Spent buffer and disinfectant from a plate washer are sucked into a bottle that stands on the bench behind it, 1,500 of them a year. A rubber stopper, tapering from 46.6 to 42 mm over 45 mm, is pushed 14 mm into its neck by hand and must seal there while a pump draws up to 0.6 bar below air; a waste tube hangs from the stopper and ends 49 mm below the mouth. The bottle has to hold 2 L with the liquid at least 5 mm below that tube's end, so that incoming waste drops clear and doesn't foam, and the user must be able to see the level.

Vacuum sets the wall. Taken as a long tube with no help from its ends, a 4 mm wall at 60 mm mean radius buckles at 1,300 / 3.36 x (4 / 60)³ = 0.115 MPa, or 1.15 bar: 1.9 times the pump's 0.6 bar. A 3 mm wall gives 0.47 bar and could fold.

PP withstands buffer and disinfectant, and uncoloured it shows the level. Extrusion blow moulding makes the closed body in one piece; it asks for round corners, 12 mm at the foot and 21 mm at the shoulder.

The body is 124 mm across and the bottle 254 mm high. Two litres stand 194 mm up, 60 mm below the mouth and so 11 mm below the tube's end.

A blown neck isn't accurate inside, so it is bored to 42 mm for 16 mm, leaving a 3 mm wall. The stopper measures 43.4 mm where it enters, so the mouth squeezes it by 1.4 mm. Vacuum pulls it tighter.

The model, in CadQuery:

```python
"""Waste bottle."""

import cadquery as cq

WASTE_TOP = 254
WASTE_WALL = 4
NECK_SEAT = 16
WASTE_FORM = [(0, 0, 0), (62, 0, 12), (62, 202, 21), (30, 211, 1), (30, 215, 1), (24, 217, 1), (24, 223, 0.5), (26.5, 226, 1), (24, 229, 0.5),
              (24, 231, 0.5), (26.5, 234, 1), (24, 237, 0.5), (24, WASTE_TOP, 0)]
STOPPER_D = (42, 46.6)


def bottle_form(outline, inset=0):
    """A bottle as a solid; with an inset, the room inside, its neck run on past the top."""
    r, top, _ = outline[-1]
    end = top + 2 * inset
    points = [(-20, 0), *[p[:2] for p in outline[1:-1]], (r, end), (-20, end)]
    half = cq.Face.makeFromWires(cq.Wire.makePolygon([cq.Vector(x, z, 0) for x, z in points], close=True))
    for x, z, corner in outline[1:-1]:
        place = cq.Vector(x, z, 0)
        vertex = min(half.Vertices(), key=lambda v: (v.Center() - place).Length)
        half = half.fillet2D(corner, [vertex])
    wire = half.outerWire()
    if inset:
        wire = wire.offset2D(-inset)[0]
    # only the side right of the axis is turned
    profile = cq.Sketch().face(wire).push([(-50, top / 2)]).rect(100, 2 * top, mode="s").reset()
    return cq.Workplane("XZ").placeSketch(profile).revolve(360, (0, 0, 0), (0, 1, 0))


def make_bottle(outline, wall):
    return bottle_form(outline).cut(bottle_form(outline, wall))


stopper_seat = cq.Workplane("XY", origin=(0, 0, WASTE_TOP)).circle(STOPPER_D[0] / 2).extrude(-NECK_SEAT)

result = make_bottle(WASTE_FORM, WASTE_WALL).cut(stopper_seat)
```
